Between the front and rear wheels of a robotic lawn mower, a guard on each side keeps hands and feet from the blades and meets walls and trees first. Datum in mm: x along the side from the guard's middle, y outward, z up from the ground.

- A hanger behind it has four flat seats at y -14, x ±58, z 74 and 98. 3.5 x 13 screws come through its 3 mm wall from inside.
- One tyre comes within 108 mm of the middle at one end. At the other, the steered tyre sweeps to 112 mm. On the other side of the mower the same frame is turned half round, so the ends swap.
- The body shell's hem is at z 127; stay above z 50.
- Worst load: the mower slides sideways against a tree on a 35 degree slope, 120 N inward.
- Sun, wet grass, stones.
- 60,000 a year.

Since the tyres swap ends from side to side, I make the guard symmetrical, and one mould serves both. It is a shallow dish of ASA, about 200 mm long and 72 mm high, with 3 mm walls. The ends slope back from their widest point at about z 94, and about 8 mm stays free to the nearer tyre.

The face stands 14 mm out from the rim and is smaller than it, so the sides slope all round. A tree slides off them, and the piece leaves its mould straight outward without slides.

Four bosses of 7.4 mm run from the face back to the hanger's seats. When the 120 N press on the middle of the face, each carries about 30 N in compression, so the screws do little more than hold the guard on. The screws enter from behind and none shows outside. Their 2.8 mm holes run 23 mm deep, to 5 mm short of the face, which also thins the plastic behind the visible surface.

The model, in CadQuery:

```python
"""Side guard."""

import math
import cadquery as cq

PILOT = {2.9: 2.3, 3.5: 2.8, 4.2: 3.35}
BOSS = {2.9: 6.4, 3.5: 7.4, 4.2: 8.8}
CORE_DRAFT = 0.6
WALL = 3
GUARD_DEEP = 14
GUARD_SCREWS = [(-58, 74), (-58, 98), (58, 74), (58, 98)]
GUARD_WALL = -14


def contour(points, inset=0.0, z=0.0):
    """The closed outline through the corners, moved inward by inset."""
    spots, corners = [cq.Vector(x, y, z) for x, y, _ in points], []
    for k, p in enumerate(spots):
        a, b = (p - spots[k - 1]).normalized(), (spots[(k + 1) % len(spots)] - p).normalized()
        turn = math.atan2(a.cross(b).z, a.dot(b))
        p = p + cq.Vector(-a.y - b.y, a.x + b.x, 0) * (inset / (1 + a.dot(b)))
        r = max(points[k][2] - inset, 0.3)
        run = r * math.tan(turn / 2)
        corners.append([p - a * run, p + (b - a).normalized() * (r / math.cos(turn / 2) - r), p + b * run])
    edges = []
    for here, there in zip(corners, corners[1:] + corners[:1]):
        edges.append(cq.Edge.makeThreePointArc(*here))
        edges.append(cq.Edge.makeLine(here[-1], there[0]))
    return edges


def cone_face(a, b):
    """The conical face between two arcs on one upright axis."""
    start, end = a.arcCenter(), b.arcCenter()
    profile = cq.Wire.makePolygon([a.startPoint(), b.startPoint(), end, start], close=True)
    sector = cq.Solid.revolve(cq.Face.makeFromWires(profile), math.degrees(a.Length() / a.radius()),
                              start, start + cq.Vector(0, 0, 1))
    return next(f for f in sector.Faces() if f.geomType() == "CONE")


def skinned(*levels):
    """The solid between outlines of the same corners: planes between lines, cones between arcs."""
    faces = [cq.Face.makeFromWires(cq.Wire.assembleEdges(level)) for level in (levels[0], levels[-1])]
    for low, high in zip(levels, levels[1:]):
        for a, b in zip(low, high):
            a0, a1, b0, b1 = a.startPoint(), a.endPoint(), b.startPoint(), b.endPoint()
            if a.geomType() == "LINE" and (a1 - a0).normalized().cross((b1 - b0).normalized()).Length < 1e-9:
                faces.append(cq.Face.makeFromWires(cq.Wire.makePolygon([a0, a1, b1, b0], close=True)))
            elif a.geomType() == "CIRCLE" and (a.arcCenter() - b.arcCenter()).cross(cq.Vector(0, 0, 1)).Length < 1e-6:
                faces.append(cone_face(a, b))
            else:
                faces.append(cq.Face.makeRuledSurface(a, b))
    return cq.Solid.makeSolid(cq.Shell.makeShell(faces))


def slope(degrees):
    return math.tan(math.radians(degrees))


def rods(end, d, draft):
    """Cones along y at the screws, from GUARD_WALL to end, that narrow toward their end."""
    length = end - GUARD_WALL
    return cq.Compound.makeCompound([
        cq.Solid.makeCone(d / 2, d / 2 - length * slope(draft), length,
                          cq.Vector(x, GUARD_WALL, z), cq.Vector(0, 1, 0))
        for x, z in GUARD_SCREWS
    ])


def guard_body(wall):
    rim = [(-83, 54, 16), (83, 54, 16), (104, 97, 20), (79, 126, 20), (-79, 126, 20), (-104, 97, 20)]
    face = [(-68, 65, 8), (68, 65, 8), (76, 92, 12), (70, 106, 8), (-70, 106, 8), (-76, 92, 12)]
    levels = [contour(rim, wall, 0), contour(rim, wall + 0.1, -3 + wall / 3), contour(rim, wall + 2.6, -5.6 + 0.8 * wall),
              contour(face, wall / 3 - 2.5, wall - GUARD_DEEP + 0.8), contour(face, wall / 3 + 1.5, wall - GUARD_DEEP)]
    return cq.Workplane(obj=skinned(*levels)).rotate((0, 0, 0), (1, 0, 0), 90)


room = guard_body(WALL).cut(rods(20, BOSS[3.5], -0.6))
guard = (
    guard_body(0)
    .cut(room)
    .union(rods(0, BOSS[3.5], -0.6))
    .cut(rods(GUARD_DEEP - 5, PILOT[3.5], CORE_DRAFT))
)

result = guard
```
